Body of a palm-sized classroom robot; it carries everything else. Datum: floor below the axle's middle, y rearward, z up, mm.
- Two gearmotors 12×10×24, end to end, axis z 21.5, faces at x ±27.5, 10 mm shafts; 0.07 N m
- Wheels begin at x ±30.75
- Tail ball 12, y 46.5, under a 14×3.2 disc; 30 N upward
- Battery with clip 53.8×17.5×26.5, lying across, centre y 23.5, z 29.25; changed from below, charged through the right side at z 37.5, plug 12.35×6.5
- Controller board 54 wide, 1.6 thick, y −7.5 to 51, top z 60.3; 45 N up, 20 N rearward from the barrel plug on the battery's leads, 9 thick, which comes up through the roof of the battery's box
- Driver board 43×43×1.6, upright, front face y 60.4, centre z 40
- Ultrasonic board 45×20, front face y −19, centre z 48.3, 16 mm capsules 26 apart
- Floor sensors 14×32, upright, x ±20, y −15, from z 19.7, looking down
- Buzzer 12×9.6
- Held by 2.2 screws for plastics: a clamp on each gearbox, a keeper over the floor sensors, a cup round the ball, a hatch under the battery, and the controller and driver boards
- 300 yearly, dry rooms

So many seats in one body at 300 a year point to filament printing in PLA; a mould would need slides for windows, shaft slots and grooves. It prints floor down without supports, so groove roofs slope at 45° and the battery's roof slopes in to a short bridge.

The tub is 87 x 60 x 48.5 mm with a 2.5 mm floor and front wall. Behind y −7.5 the sides are 4.2 thick, because the controller board's grooves cut into them and still leave 2.8.

The battery's box is sunk into both side walls to gain its 55 mm length, and ties them together. A post on it takes the screw that stops the board sliding out rearward with the plug.

The shaft slots rise 11.5 mm so that the second motor passes over the first, 10 high. Over the ball, two ribs of 2.4 x 6 carry 30 N to the sides: 387 N mm, 13 MPa without counting the floor. The tail is open for the driver's parts.

The model, in CadQuery:

```python
"""Tub. The shield is the controller board."""

import math
import cadquery as cq

TUB_W, TUB_FRONT, TUB_REAR = 60, -23, 64
TUB_BOTTOM, TUB_RIM = 14, 62.5
WALL, FLOOR, CORNER_R, BED_CHAMFER = 2.5, 2.5, 5, 0.5
FLOOR_TOP = TUB_BOTTOM + FLOOR
SIDE_WALL, SIDE_WALL_FROM = 4.2, -7.5  # the side walls are thicker where they carry the shield
INNER = TUB_W / 2 - SIDE_WALL
LEDGE = 1  # the shield's ledges stand so far out of the walls
REAR_WALL, RIM_END, REAR_CORNER_TOP = 1.8, 58, 52.5
TAIL_W, TAIL_R, TAIL_STEP, TAIL_UPPER_W = 40, 3, 35, 48.6  # opening for the driver's parts
EYE_PITCH, EYE_Z, EYE_SEAT_R = 26, 48.3, 8.2
NOSE_W, NOSE_DEPTH, NOSE_R = 11, 2.7, 2.5
SMILE_Z, SMILE_R, SMILE_SPAN, SMILE_W, SMILE_DEPTH = 29, 6.6, 144, 4.3, 1
PORT_W, PORT_H, PORT_R, PORT_Z = 13.2, 7.6, 2.4, (21, 37.5)  # sized for a USB-C grip, 12.35 x 6.5 at most, and set back for it to clear the tyre
FLASH_BEHIND, FLASH_RISE, FLASH_DEPTH = 9.6, 2, 1
FLASH = [(-1.1, 3.5), (-1.7, 3.5), (-0.6, 0.9), (-2.2, 0.9), (1.1, -3.5), (1.7, -3.5), (0.6, -0.9), (2.2, -0.9)]
PLAY, LEAD_IN, RIB = 0.2, 0.5, 1.6  # printed pockets and slots
SLOT_GRIP = 1  # how far a slot covers a board's edge
SCREW_HEAD_D = 4.2
PILOT_D, PILOT_L, CLEAR_D, BOSS_R = 1.75, 10, 2.5, 2.8
WHEEL_D = 43
AXLE_Z = WHEEL_D / 2
MOTOR_W = 12
MOTOR_H = 10
GEARBOX_L = 9
CAN_L = 14
CAP_L = 1
MOTOR_L = GEARBOX_L + CAN_L + CAP_L
MOTOR_FACE = TUB_W / 2 - WALL
MOTOR_TOP = AXLE_Z + MOTOR_H / 2
BUSH_D = 4
SHAFT_SLOT_RISE = 11.5  # the second motor goes in above the first, then drops into its pocket
POCKET = MOTOR_W / 2 + PLAY
CLAMP_NIP, MOTOR_END_PLAY = 0.1, 0.3  # a clamp nips the gearbox's brass plates by so much, and then seats on the bed
BED_TOP, BED_HALF, GEARBOX_X = MOTOR_TOP - CLAMP_NIP, 11.2, MOTOR_FACE - GEARBOX_L
CLAMP_SCREWS = [(22.2, s * 8.6) for s in (1, -1)]
CASTER_Y = 46.5
BALL_D = 12
PAD_D, PAD_T = 14, 3.2  # the PTFE disc that the marble turns against; it stands out of the cup and locates this in the floor
CASTER_EAR_X = 13.5
CASTER_SCREWS = [(s * CASTER_EAR_X, 0) for s in (1, -1)]
CASTER_RIB, CASTER_RIB_H, CASTER_RIB_PITCH = 2.4, 6, 12
BATTERY_H = 26.5
BATTERY_T = 17.5
BATTERY_Y = 23.5
BATTERY_Z = sum(PORT_Z) / 2
BAY_W, BAY_EAVES = BATTERY_T + 2 * PLAY, BATTERY_Z + BATTERY_H / 2 - 1  # the roof's 45 degree slopes pass just over the battery's round edges
BAY_L = TUB_W - 2 * WALL  # for the longest cell with its clip on; both ends are sunk into the side walls
BOX_SLOPE, BOX_ROOF_END = 4, 15.5  # open above the clip, so that the barrel plug passes
HATCH_SCREWS = [(s * 12, -s * 13.3) for s in (1, -1)]
BUZZER_D = 12
BUZZER_H = 9.6
BUZZER_Y = -14
SOUND_HOLE = 4
PCB = 1.6
SHIELD_W = 54
SHIELD_FRONT = -6
SHIELD_TOP = 60.3
SHIELD_SCREW = (10, BATTERY_Y)  # clear of the board's sockets and pins, into a post on the battery's box
DRIVER_W = 43
DRIVER_Y = 60.4
DRIVER_Z = 40
DRIVER_HOLE_PITCH = 36.8
DRIVER_SCREW = (DRIVER_HOLE_PITCH / 2, DRIVER_Z - DRIVER_HOLE_PITCH / 2)  # in the robot's x and z: the lower left hole
SONAR_W = 45
SONAR_H = 20
SONAR_Y = -19
SONAR_GUIDE_TOP, SONAR_PLAY, SONAR_LIP, SONAR_LIP_W = 46.5, 0.1, 1, 2.5  # lips over its top corners
SENSOR_W, SENSOR_L, SENSOR_X, SENSOR_Y, SENSOR_Z, SENSOR_SLOT_TOP = 14, 32, 20, -15, 35.7, 48
LAMP_X = 3
LAMP_AXIS = 0.25
LAMP_FLANGE = 3.2
KEEPER_Z = SENSOR_Z + SENSOR_L / 2 + PLAY  # its underside, on the pillars between the floor sensors
KEEPER_SCREWS, PILLAR_FRONT = [(s * 9.6, -11.6) for s in (1, -1)], -14.4


def block(x0, x1, y0, y1, z0, z1):
    """A box between two corners."""
    centre = ((x0 + x1) / 2, (y0 + y1) / 2, (z0 + z1) / 2)
    return cq.Workplane("XY", origin=centre).box(abs(x1 - x0), abs(y1 - y0), abs(z1 - z0))


def pocket(x0, x1, y0, y1, z0, z1):
    """A pocket or slot that is open at the top, with a lead-in."""
    top = cq.Plane(((x0 + x1) / 2, (y0 + y1) / 2, z1), (1, 0, 0), (0, 0, -1))
    mouth = cq.Workplane(top).rect(abs(x1 - x0) + 2 * LEAD_IN, abs(y1 - y0) + 2 * LEAD_IN).extrude(LEAD_IN, taper=45)
    return block(x0, x1, y0, y1, z0, z1).union(mouth)


def pilot_hole(at, direction):
    """A hole for a 2.2 screw, with a lead-in."""
    hole = cq.Workplane(obj=cq.Solid.makeCylinder(PILOT_D / 2, PILOT_L, at, direction))
    return hole.union(cq.Solid.makeCone(CLEAR_D / 2, PILOT_D / 2, LEAD_IN, at, direction))


length, middle, half = TUB_REAR - TUB_FRONT, (TUB_FRONT + TUB_REAR) / 2, TUB_W / 2
front_in, rear_in = TUB_FRONT + WALL, TUB_REAR - REAR_WALL

# shell
tub = (
    cq.Workplane("XY", origin=(0, middle, TUB_BOTTOM))
    .box(TUB_W, length, TUB_RIM - TUB_BOTTOM, centered=(True, True, False))
    .edges("|Z").fillet(CORNER_R)
    .faces("<Z").edges().chamfer(BED_CHAMFER)
)
side = [(half - WALL, front_in), (half - WALL, SIDE_WALL_FROM), (INNER, SIDE_WALL_FROM), (INNER, rear_in)]
room = (
    cq.Workplane("XY", origin=(0, 0, FLOOR_TOP))
    .polyline(side + [(-x, y) for x, y in reversed(side)]).close()
    .extrude(TUB_RIM - FLOOR_TOP)
    .edges("|Z and (<Y or >Y)").fillet(CORNER_R - WALL)
)
tub = tub.cut(room)

# face: seats for the 16 mm capsules, the notch between them, the smile
eye_half, eye_low = EYE_PITCH / 2 + EYE_SEAT_R, EYE_Z - EYE_SEAT_R
nose_low = eye_low - NOSE_DEPTH
tub = tub.cut(block(-eye_half, eye_half, TUB_FRONT, front_in, eye_low, eye_low + TUB_RIM).edges("|Y").fillet(EYE_SEAT_R))
tub = tub.cut(block(-NOSE_W / 2, NOSE_W / 2, TUB_FRONT, front_in, nose_low, nose_low + 4 * NOSE_R).edges("|Y").fillet(NOSE_R))
turn = math.radians(SMILE_SPAN / 2)
outer_r, inner_r = SMILE_R + SMILE_W / 2, SMILE_R - SMILE_W / 2
(outer_x, outer_z), (inner_x, inner_z) = [(r * math.sin(turn), SMILE_Z - r * math.cos(turn)) for r in (outer_r, inner_r)]
smile = (
    cq.Workplane("XZ", origin=(0, TUB_FRONT, 0))
    .moveTo(-outer_x, outer_z)
    .threePointArc((0, SMILE_Z - outer_r), (outer_x, outer_z))
    .tangentArcPoint((inner_x, inner_z), relative=False)
    .threePointArc((0, SMILE_Z - inner_r), (-inner_x, inner_z))
    .tangentArcPoint((-outer_x, outer_z), relative=False)
    .close()
    .extrude(-SMILE_DEPTH)
)
tub = tub.cut(smile)

# right wall: two windows on the battery's base, each with a sunken flash; it is charged through the upper one, the lower lies behind the tyre
for z in PORT_Z:
    window = block(-half, -INNER, BATTERY_Y - PORT_W / 2, BATTERY_Y + PORT_W / 2, z - PORT_H / 2, z + PORT_H / 2)
    flash = cq.Workplane("YZ", origin=(-half, BATTERY_Y + FLASH_BEHIND, z + FLASH_RISE)).polyline(FLASH).close().extrude(FLASH_DEPTH)
    tub = tub.cut(window.edges("|X").fillet(PORT_R)).cut(flash)

# tail: lowered corners, posts with the slot for the 43 mm driver, stepped opening
tub = tub.cut(block(-half, half, RIM_END, TUB_REAR, REAR_CORNER_TOP, TUB_RIM))
for s in (1, -1):
    tub = tub.union(block(s * (DRIVER_W / 2 - SLOT_GRIP), s * TAIL_UPPER_W / 2, RIM_END, rear_in, FLOOR_TOP, REAR_CORNER_TOP))
    tub = tub.union(block(s * TAIL_UPPER_W / 2, s * INNER, DRIVER_Y - PLAY, rear_in, FLOOR_TOP, REAR_CORNER_TOP))
tub = tub.cut(block(-TAIL_W / 2, TAIL_W / 2, rear_in, TUB_REAR, FLOOR_TOP, FLOOR_TOP + TUB_RIM).edges("|Y").fillet(TAIL_R))
tub = tub.cut(block(-TAIL_UPPER_W / 2, TAIL_UPPER_W / 2, rear_in, TUB_REAR, TAIL_STEP, TAIL_STEP + TUB_RIM))
tub = tub.cut(pocket(-DRIVER_W / 2 - PLAY, DRIVER_W / 2 + PLAY, DRIVER_Y - PLAY, rear_in, DRIVER_Z - DRIVER_W / 2, REAR_CORNER_TOP))
tub = tub.cut(
    cq.Workplane("YZ")
    .polyline([(rear_in, TAIL_STEP - 2 * LEAD_IN), (rear_in + 2 * LEAD_IN, TAIL_STEP), (rear_in, TAIL_STEP)]).close()
    .extrude(DRIVER_W / 2 + PLAY, both=True)
)

# boss for the driver's screw, and room for its head
x, z = DRIVER_SCREW
boss = block(x - BOSS_R, x + BOSS_R, DRIVER_Y - PILOT_L, DRIVER_Y, FLOOR_TOP, z + BOSS_R + LEAD_IN)
tub = tub.union(boss.edges("|X and >Z").chamfer(LEAD_IN))
tub = tub.cut(cq.Workplane("XZ", origin=(x, rear_in, z)).circle(SCREW_HEAD_D / 2 + 2 * PLAY).extrude(-REAR_WALL))

# ledges and grooves for the shield, 45 degrees where they overhang
back, low, ledge = SHIELD_W / 2 + PLAY, SHIELD_TOP - PCB, INNER - LEDGE
rim_end = cq.Workplane("XZ", origin=(0, RIM_END, 0))
for s in (1, -1):
    profile = [(s * INNER, low), (s * ledge, low), (s * ledge, low - RIB), (s * INNER, low - RIB - LEDGE)]
    tub = tub.union(
        cq.Workplane("XZ", origin=(0, RIM_END, 0)).polyline(profile).close().extrude(RIM_END - SIDE_WALL_FROM)
    )
groove = [(back, low), (back, SHIELD_TOP + PLAY / 2), (INNER, SHIELD_TOP + PLAY / 2 + back - INNER)]
tub = tub.cut(
    rim_end.polyline(groove + [(-x, z) for x, z in reversed(groove)]).close()
    .extrude(RIM_END - SHIELD_FRONT + PLAY)
)
tub = tub.cut(
    cq.Workplane("YZ")
    .polyline([(RIM_END, low), (RIM_END - 4 * LEAD_IN, low), (RIM_END, low - LEAD_IN)]).close()
    .extrude(back, both=True)
)

# box for the 6LR61 block, open below; it ties the side walls together and carries the shield's post
box_front, box_top = BATTERY_Y - BAY_W / 2 - RIB, BAY_EAVES + BOX_SLOPE + RIB
box = block(-INNER, INNER, box_front, 2 * BATTERY_Y - box_front, FLOOR_TOP, box_top)
tub = tub.union(box.edges("|X and >Z").chamfer(BOX_SLOPE + RIB / 2))
tub = tub.union(
    cq.Workplane("YZ", origin=(SHIELD_SCREW[0], 0, 0))
    .polyline([(box_front, BAY_EAVES), (2 * BATTERY_Y - box_front, BAY_EAVES), (SHIELD_SCREW[1] + BOSS_R, low), (SHIELD_SCREW[1] - BOSS_R, low)]).close()
    .extrude(BOSS_R, both=True)
)
bay = block(-BAY_L / 2, BAY_L / 2, BATTERY_Y - BAY_W / 2, BATTERY_Y + BAY_W / 2, TUB_BOTTOM, box_top - RIB)
tub = tub.cut(bay.edges("|X and >Z").chamfer(BOX_SLOPE))
tub = tub.cut(block(BOX_ROOF_END, INNER, BATTERY_Y - BAY_W / 2, BATTERY_Y + BAY_W / 2, BAY_EAVES, box_top))
tub = tub.cut(
    cq.Workplane("XY", origin=(0, BATTERY_Y, TUB_BOTTOM))
    .rect(BAY_L + 2 * LEAD_IN, BAY_W + 2 * LEAD_IN)
    .extrude(LEAD_IN, taper=45)
)

# beds for two 12 x 10 gearboxes; the motors' cans lie free between them
for s in (1, -1):
    tub = tub.union(block(s * (GEARBOX_X - 1), s * MOTOR_FACE, -BED_HALF, box_front, FLOOR_TOP, BED_TOP))
tub = tub.cut(pocket(-INNER + LEAD_IN, INNER - LEAD_IN, -POCKET, POCKET, FLOOR_TOP, BED_TOP))
roof = MOTOR_TOP + SHAFT_SLOT_RISE + PLAY
recess = [(MOTOR_FACE, FLOOR_TOP), (MOTOR_FACE, roof), (INNER, roof + MOTOR_FACE - INNER)]
tub = tub.cut(
    cq.Workplane("XZ")
    .polyline(recess + [(-x, z) for x, z in reversed(recess)]).close()
    .extrude(POCKET, both=True)
)
stop = MOTOR_FACE - MOTOR_L - MOTOR_END_PLAY
tub = tub.union(block(-stop, stop, -POCKET, POCKET, FLOOR_TOP, FLOOR_TOP + 2))
tub = tub.cut(
    cq.Workplane("YZ", origin=(0, 0, AXLE_Z + SHAFT_SLOT_RISE / 2))
    .slot2D(SHAFT_SLOT_RISE + BUSH_D + 2 * PLAY, BUSH_D + 2 * PLAY, 90)
    .extrude(half, both=True)
)

# two pillars, tied to the front wall: the ultrasonic board stands on them, they guide the floor sensors and carry the keeper
shelf, sonar_top, cheek = EYE_Z - SONAR_H / 2, EYE_Z + SONAR_H / 2, SONAR_Y - SONAR_PLAY
inside, outside = SENSOR_X - SENSOR_W / 2 - PLAY, SENSOR_X + SENSOR_W / 2 + PLAY
y0, y1 = SENSOR_Y - PLAY, SENSOR_Y + PCB + PLAY
for x, y in KEEPER_SCREWS:
    s = math.copysign(1, x)
    tub = tub.union(block(x - s * BOSS_R, s * (inside + SLOT_GRIP), front_in, y + BOSS_R, FLOOR_TOP, shelf))
    tub = tub.union(block(x - s * BOSS_R, s * (inside + SLOT_GRIP), PILLAR_FRONT, y + BOSS_R, shelf, KEEPER_Z))
    tub = tub.union(block(s * (outside - SLOT_GRIP), s * (half - WALL), y0 - RIB, -BED_HALF, FLOOR_TOP, SENSOR_SLOT_TOP))
    tub = tub.union(block(s * (SONAR_W / 2 + PLAY), s * (half - WALL), front_in, y0 - RIB, FLOOR_TOP, SONAR_GUIDE_TOP))
    tub = tub.cut(pocket(0, s * (SONAR_W / 2 + PLAY), cheek, y0 - RIB, shelf, SONAR_GUIDE_TOP))
    tub = tub.cut(pocket(s * inside, s * outside, y0, y1, SENSOR_Z - SENSOR_L / 2, SENSOR_SLOT_TOP))
    for top in (shelf, KEEPER_Z):  # the pillar's front cheek ends lower than its rear one
        tub = tub.cut(pocket(s * inside, s * SENSOR_X, y0, y1, SENSOR_Z, top))

# ribs behind the front wall, with lips over the ultrasonic board's top corners
lip = sonar_top + SONAR_PLAY
rib = [(front_in, FLOOR_TOP), (cheek, FLOOR_TOP), (cheek, lip), (cheek + SONAR_LIP, lip + SONAR_LIP),
       (cheek + SONAR_LIP - LEAD_IN, lip + SONAR_LIP + LEAD_IN), (front_in, lip + SONAR_LIP + LEAD_IN)]
for s in (1, -1):
    tub = tub.union(
        cq.Workplane("YZ", origin=(s * (SONAR_W / 2 - SLOT_GRIP + SONAR_LIP_W / 2), 0, 0))
        .polyline(rib).close()
        .extrude(SONAR_LIP_W / 2, both=True)
    )

# windows for the floor sensors' lamps, buzzer ring and sound hole
tub = tub.cut(
    cq.Workplane("XY", origin=(0, 0, TUB_BOTTOM))
    .pushPoints([(s * SENSOR_X, SENSOR_Y + PCB + LAMP_AXIS) for s in (1, -1)])
    .slot2D(2 * LAMP_X + LAMP_FLANGE + 3 * PLAY, LAMP_FLANGE + 3 * PLAY)
    .extrude(FLOOR)
)
buzzer_top = FLOOR_TOP + BUZZER_H
buzzer_seat = (0, BUZZER_Y, FLOOR_TOP)
tub = tub.union(cq.Workplane("XY", origin=buzzer_seat).circle(BUZZER_D / 2 + PLAY + RIB).extrude(BUZZER_H))
tub = tub.cut(cq.Workplane("XY", origin=buzzer_seat).circle(BUZZER_D / 2 + PLAY).extrude(BUZZER_H))
tub = tub.cut(cq.Workplane("XY", origin=buzzer_seat).circle(SOUND_HOLE / 2).extrude(-BUZZER_H))
tub = tub.cut(cq.Solid.makeCone(BUZZER_D / 2 + PLAY + LEAD_IN, BUZZER_D / 2 + PLAY, LEAD_IN, cq.Vector(0, BUZZER_Y, buzzer_top), cq.Vector(0, 0, -1)))

# seat for the caster's disc, and ribs that lead its load to the side walls
tub = tub.union(
    cq.Workplane("XY", origin=(0, CASTER_Y, FLOOR_TOP))
    .rect(CASTER_RIB, CASTER_RIB_PITCH).extrude(CASTER_RIB_H)
    .rarray(1, CASTER_RIB_PITCH, 1, 2).rect(2 * INNER, CASTER_RIB).extrude(CASTER_RIB_H)
)
tub = tub.cut(cq.Workplane("XY", origin=(0, CASTER_Y, TUB_BOTTOM)).circle(PAD_D / 2 + PLAY).extrude(BALL_D + PAD_T - TUB_BOTTOM))
tub = tub.cut(cq.Solid.makeCone(PAD_D / 2 + PLAY + LEAD_IN, PAD_D / 2 + PLAY, LEAD_IN, cq.Vector(0, CASTER_Y, TUB_BOTTOM), cq.Vector(0, 0, 1)))

# bosses on the floor and all pilot holes
from_below = [(x, middle + y, TUB_BOTTOM) for middle, places in ((CASTER_Y, CASTER_SCREWS), (BATTERY_Y, HATCH_SCREWS)) for x, y in places]
tub = tub.union(
    cq.Workplane("XY", origin=(0, 0, FLOOR_TOP))
    .pushPoints([(x, y) for x, y, _ in from_below])
    .circle(BOSS_R + 2 * PLAY)
    .extrude(TUB_BOTTOM + PILOT_L - FLOOR_TOP)
)
from_above = [(s * x, y, BED_TOP) for s in (1, -1) for x, y in CLAMP_SCREWS] + [(*at, KEEPER_Z) for at in KEEPER_SCREWS] + [(*SHIELD_SCREW, low)]
for at in from_below:
    tub = tub.cut(pilot_hole(cq.Vector(*at), cq.Vector(0, 0, 1)))
for at in from_above:
    tub = tub.cut(pilot_hole(cq.Vector(*at), cq.Vector(0, 0, -1)))
tub = tub.cut(pilot_hole(cq.Vector(DRIVER_SCREW[0], DRIVER_Y, DRIVER_SCREW[1]), cq.Vector(0, -1, 0)))

result = tub
```
